- Hangs a gearmotor with its wheel under the base plate of a small robot. One piece must fit all four corners.
- Datum: x = 0 is the gearmotor's inboard face, with +x toward the robot's middle; z = 0 is the base's underside; y = 0 is the line of the motor screws.
- Gearmotor: two M3 through holes at z = -7.75 and -25.25. A lug 4 mm tall at z = -16.5 stands 0.6 mm proud of the face, from 7.5 mm to one side of the screw line; the side changes with the corner.
- Base: 3.4 mm holes at (9, 0), (16, 7) and (16, -7); holes of about 7.5 mm, coated, at (9, 7) and (9, -7).
- Wheel load: 9 N upward, 45 mm outboard of the face and 20.5 mm to one side of the screw line.
- The axle must stay square within 1 degree.
- Nothing below z = -31.
- 12,000 a year, indoors.

An angle does the job: a foot 20 mm long under the base and a leg 28.5 mm deep on the gearmotor. The moment is 9 x 45 = 405 N mm. In 1.5 mm S355, the 18 mm of width left at the upper motor hole sees about 60 MPa. The sideways offset adds about 2 MPa.

Squareness decides the foot. Screws in clearance holes could let it swing about 4 degrees, so two 7.3 mm pegs, half-sheared 0.8 mm upward, enter the large holes. Play of about 0.18 mm over 14 mm is 0.74 degrees. The third screw hole makes the foot symmetrical, so one piece fits every corner.

The leg narrows from 26 to 12 mm before it reaches the lug, leaving 1.5 mm beside it on either hand. At 12,000 a year a progressive die pierces, half-shears and bends the piece, and the pegs add no separate part. The inside bend radius is 2 mm. Blackening, kept oiled, slows rust indoors.

CAD program (FreeCAD, mm):

```python
"""Motor bracket. The foot runs along +x under z = 0, the leg hangs from x = 0. Three holes in the foot let one bracket serve all four corners;
its two pegs place it on the base and set the axle square."""

import FreeCAD as App
import Part
from FreeCAD import Vector

wheel_r = 40
axle_z = wheel_r
base_z = 56.5
grid = 14
large_hole = 7.6
m3_hole = 3.4  # ISO 273 medium clearance for M3
post_x = 2.5 * grid
bracket_x = 44  # from the robot's middle to the face that the gearmotor lies on, which is x = 0 here
bracket_t = 1.5
bracket_bend = 2
bracket_leg = 28.5
bracket_w, bracket_tip_w = 26, 12
bracket_taper = (5.5, 12.5)  # where the leg begins and ends to narrow, clear of the gearmotor's lug
bracket_foot = 20
bracket_corner = 3
bracket_holes = [(bracket_x - post_x, 0), (bracket_x - 2 * grid, grid / 2), (bracket_x - 2 * grid, -grid / 2)]
bracket_pegs = [(bracket_x - post_x, way * grid / 2) for way in (1, -1)]  # half-sheared, under two of the base's large holes
bracket_peg_d, bracket_peg_h, bracket_peg_round = large_hole - 0.3, 0.8, 0.3  # 0.18 of play in the coated hole
mount_pitch = 17.5
mount_hole = 3.2


def edges_at(shape, *points):
    """The edges that have their middle at one of the points."""
    return [edge for edge in shape.Edges if any(edge.CenterOfMass.distanceToPoint(point) < 0.001 for point in points)]


motor_holes_z = [axle_z - base_z + way * mount_pitch / 2 for way in (1, -1)]

wide, narrow = bracket_taper
section = [(0, 0), (0, -bracket_leg), (bracket_t, -bracket_leg), (bracket_t, -bracket_t), (bracket_foot, -bracket_t), (bracket_foot, 0), (0, 0)]
profile = Part.makePolygon([Vector(x, -bracket_w / 2, z) for x, z in section])
bracket = Part.Face(profile).extrude(Vector(0, bracket_w, 0))
bracket = bracket.makeFillet(bracket_bend, edges_at(bracket, Vector(bracket_t, 0, -bracket_t)))
bracket = bracket.makeFillet(bracket_bend + bracket_t, edges_at(bracket, Vector(0, 0, 0)))
foot_corners = [Vector(bracket_foot, way * bracket_w / 2, -bracket_t / 2) for way in (1, -1)]
bracket = bracket.makeFillet(bracket_corner, edges_at(bracket, *foot_corners))
for x, y in bracket_holes:
    bracket = bracket.cut(Part.makeCylinder(m3_hole / 2, bracket_t, Vector(x, y, -bracket_t)))

edge = [(bracket_w / 2, 0), (bracket_w / 2, -wide), (bracket_tip_w / 2, -narrow), (bracket_tip_w / 2, -bracket_leg)]
outline = [(-y, z) for y, z in edge] + edge[::-1]
profile = Part.makePolygon([Vector(0, y, z) for y, z in outline + outline[:1]])
leg = Part.Face(profile).extrude(Vector(bracket_foot, 0, 0))
leg_corners = [Vector(bracket_foot / 2, y, z) for y, z in outline if z < 0]
leg = leg.makeFillet(bracket_corner, edges_at(leg, *leg_corners))
for z in motor_holes_z:
    leg = leg.cut(Part.makeCylinder(mount_hole / 2, bracket_foot, Vector(0, 0, z), Vector(1, 0, 0)))
bracket = bracket.common(leg).removeSplitter()

for x, y in bracket_pegs:
    bracket = bracket.fuse(Part.makeCylinder(bracket_peg_d / 2, bracket_peg_h, Vector(x, y, 0)))
    bracket = bracket.cut(Part.makeCylinder(bracket_peg_d / 2, bracket_peg_h, Vector(x, y, -bracket_t)))
bracket = bracket.removeSplitter()
peg_tops = [Vector(x, y, bracket_peg_h) for x, y in bracket_pegs]
bracket = bracket.makeFillet(bracket_peg_round, edges_at(bracket, *peg_tops))

result = bracket
Part.show(result)
```
